Needed, 6,000 a year: the 90 mm long body that joins a servo motor's two end brackets and grips its stator. Distances run from the front face.

- Stator: steel, 118 ±0.055 mm across, 55 long, rear end at 74, with a key 6 wide and 1.5 proud at 255°, counted from the left over the top, seen from the front. It must hold 20 N m at 100 °C.
- Brackets: spigots 122.96 mm across enter 5 mm at each end, with an O-ring 2.5 mm in. Four M5 screws at each end, on a 135 mm circle, enter 10 mm in front and 12 mm behind, the first at 31.5° and -31.5°.
- Mounting bolts: M8 with 16 mm washers on a 145 mm circle at the corners, fitted from behind.
- Terminal housing on the flat top, 64.5 above the axis: two M4 screws at 60, 12.5 either side, and two 3 mm dowels at 60, 18.3 either side.
- Three leads rise into it from behind the stator, in a plastic bush 27.7 x 9.7 mm outside, and an M4 earth screw sits under it, at 48 and 15 to the right.

Bolt channels, key groove and flats all run lengthwise, so an extrusion in 6063-T6 gives them without draft. It is then sawn, bored, milled, tapped and painted, with its ends, bores and holes masked, and the top too where the earth terminal and the terminal housing's feet need bare metal.

The channel floors lie on 145 - 16 - 0.5 = 128.5 mm, which lets the washers pass. The stator seat is 117.8 JS7, a shrink fit of 0.2 mm. By 100 °C aluminium outgrows steel by 0.11 mm here, so 0.09 mm is left, which holds some 400 N m. The smallest stator in the widest seat keeps 0.02 mm and some 80 N m, still four times the need. A shoulder at 74, bored 116, stops the stator.

The key groove reaches radius 60.8. The end bores, at 61.5, cut it away, so each O-ring meets an unbroken wall.

The leads rise through a slot of 28 x 10 mm between 74.5 and 84.5. That is behind the stator and about 2 mm clear of the rear O-ring's groove. The M5 holes sit in the thick lobes beside the channels, tapped 14 mm deep.

The part in build123d (millimetres):

```python
"""Frame. z runs rearward from its front face, y up, and x to the left as seen from the front.

Names in _AT count from the motor's mounting face, which lies FLANGE_T ahead of the frame. The pedestal is the terminal housing.
"""

from math import radians, tan
from build123d import *

LEAD = 0.5  # lead-in chamfer
SPIGOT_LENGTH = 5
FLANGE_T = 12
MOUNT_PCD = 145
TIE_PCD = 135
TIE_ANGLE = 31.5
TIE_THREAD = 5
TIE_TAPPED, TIE_DRILLED = 14, 17
BOLT_SEAT_D = 16
FRAME_FLATS, FRAME_LOBES, FRAME_LENGTH = 129, 83, 90
FRAME_FLOOR_D = MOUNT_PCD - BOLT_SEAT_D - 0.5  # the channels pass an M8's washer, ISO 7089
LOBE_R, CHANNEL_R = 5, 8
FRAME_UP = FRAME_FLATS / 2
FRAME_SEAT, FRAME_SHOULDER_BORE, FRAME_RAW_BORE = 123, 116, 114
LEAD_SLOT_AT, LEAD_SLOT_L, LEAD_SLOT_W = 91.5, 28, 10
EARTH_X = 15
EARTH_AT = 60
EARTH_THREAD = 4
PEDESTAL_AT = 76
FOOT_X = 12.5
FOOT_Y = -4
FOOT_THREAD = 4
DOWEL_X = 18.3
DOWEL_D = 3
DOWEL_LENGTH = 6
DOWEL_PRESS = 0.02
DOWEL_DRILL, DOWEL_DRILLED = 2.9, 3.7
FEET, DOWELS = ([(x, FOOT_Y) for x in (-out, out)] for out in (FOOT_X, DOWEL_X))
STATOR_D = 118
STACK = 55
STACK_AT = 31
STATOR_SHRINK = 0.2  # the frame goes on at 160 C; at 100 C, 0.09 is left and holds 400 N m
STACK_END_AT = STACK_AT + STACK
TAB_ANGLE, TAB_W, TAB_H, TAB_PLAY = 255, 6, 1.5, 0.3  # the yoke's key, in a groove along the whole frame


def section(profile, radius=0):
    """A half section to revolve about z; with a radius, its inside corners are rounded."""
    with BuildSketch(Plane.XZ) as half:
        with BuildLine():
            Polyline(*profile, close=True)
        make_face()
        if radius:
            points = [Vector(point) for point in profile]
            triples = [(points[k - 2], points[k - 1], points[k]) for k in range(len(points))]
            winding = sum(a.cross(b).Z for a, b, _ in triples)
            inside = [b for a, b, c in triples if (b - a).cross(c - b).Z * winding < 0]
            fillet([v for v in half.vertices() if Vector(v) in inside], radius)
    return half.sketch


def ring_section(bore, outside, start, end):
    return section([(bore / 2, start), (outside / 2, start), (outside / 2, end), (bore / 2, end)])


def slope(length, angle):
    return length * tan(radians(angle))


PITCH = {3: 0.5, 4: 0.7, 5: 0.8, 6: 1}  # ISO coarse threads


def tapped_hole(thread, tapped, drilled):
    """The room of a blind tapped hole that runs down from z = 0."""
    core = (thread - PITCH[thread]) / 2
    with BuildPart() as hole:
        revolve(section([(0, 0), (thread / 2, 0), (thread / 2, -tapped), (core, -tapped), (core, -drilled), (0, -drilled - slope(core, 20))]), Axis.Z)
    return hole.part


def blind_hole(d, depth):
    """The room of a hole that runs down from z = 0 and ends in the drill's point."""
    with BuildPart() as hole:
        revolve(section([(0, 0), (d / 2, 0), (d / 2, -depth), (0, -depth - slope(d / 2, 20))]), Axis.Z)
    return hole.part


def dowel_seat():
    """A reamed hole; the dowel stops where the reamer did."""
    with BuildPart() as seat:
        add(blind_hole(DOWEL_DRILL, DOWEL_DRILLED))
        revolve(ring_section(0, DOWEL_D - DOWEL_PRESS, -DOWEL_LENGTH / 2, 0), Axis.Z)
    return seat.part


def frame_outline():
    """A square whose corners are channels for the mounting bolts."""
    with BuildSketch() as outline:
        Circle(FRAME_FLOOR_D / 2)
        Rectangle(FRAME_FLATS - 1, FRAME_FLATS - 1, mode=Mode.INTERSECT)
        for turn in (0, 90):
            RectangleRounded(FRAME_FLATS, FRAME_LOBES, LOBE_R, rotation=turn)
        fillet([v for v in outline.vertices() if abs(Vector(v).length - FRAME_FLOOR_D / 2) < 0.01], CHANNEL_R)
    return outline.sketch


STATOR_SEAT, STATOR_STOP = STATOR_D - STATOR_SHRINK, STACK_END_AT - FLANGE_T
FRAME_MOUTH = [(FRAME_SEAT / 2 + LEAD, 0), (FRAME_SEAT / 2, 2 * LEAD), (FRAME_SEAT / 2, SPIGOT_LENGTH + 1)]
FRAME_BORE = [*FRAME_MOUTH, (STATOR_D / 2 + LEAD, SPIGOT_LENGTH + 1), (STATOR_D / 2 + LEAD, STATOR_STOP - STACK - 4),
              (STATOR_SEAT / 2, STATOR_STOP - STACK - 2), (STATOR_SEAT / 2, STATOR_STOP), (FRAME_SHOULDER_BORE / 2, STATOR_STOP)]
FRAME_REAR_MOUTH = [(r, FRAME_LENGTH - z) for r, z in (*FRAME_MOUTH, (FRAME_SHOULDER_BORE / 2, SPIGOT_LENGTH + 1))]


def frame_hollow():
    """The bore as extruded, with the groove for the yoke's key."""
    with BuildSketch() as hollow:
        Circle(FRAME_RAW_BORE / 2)
        with PolarLocations(STATOR_D / 2 + TAB_H + TAB_PLAY - TAB_W / 2, 1, TAB_ANGLE):
            RectangleRounded(TAB_W, TAB_W + TAB_PLAY, LEAD)
    return hollow.sketch


top = Plane((0, FRAME_UP, -FLANGE_T), x_dir=(-1, 0, 0), z_dir=(0, 1, 0))
tie_hole = tapped_hole(TIE_THREAD, TIE_TAPPED, TIE_DRILLED)
with BuildPart() as frame:
    extrude(frame_outline() - frame_hollow(), FRAME_LENGTH)
    revolve(section([(0, 0), *FRAME_BORE, *FRAME_REAR_MOUTH[::-1], (0, FRAME_LENGTH)]), Axis.Z, mode=Mode.SUBTRACT)
    with PolarLocations(TIE_PCD / 2, 4, TIE_ANGLE), Locations(Rot(X=180)):
        add(tie_hole, mode=Mode.SUBTRACT)
    with PolarLocations(TIE_PCD / 2, 4, -TIE_ANGLE), Locations(Pos(Z=FRAME_LENGTH)):
        add(tie_hole, mode=Mode.SUBTRACT)
    # Way for the leads, and threads for the pedestal and the earth screw
    with BuildSketch(top):
        with Locations((0, LEAD_SLOT_AT)):
            SlotOverall(LEAD_SLOT_L, LEAD_SLOT_W)
        with Locations((0, PEDESTAL_AT)), Locations(*FEET):
            Circle(FOOT_THREAD / 2)
        with Locations((EARTH_X, EARTH_AT)):
            Circle(EARTH_THREAD / 2)
    extrude(amount=-FRAME_UP / 2, mode=Mode.SUBTRACT)
    with Locations(top), Locations((0, PEDESTAL_AT)), Locations(*DOWELS):
        add(dowel_seat(), mode=Mode.SUBTRACT)

result = frame.part
```
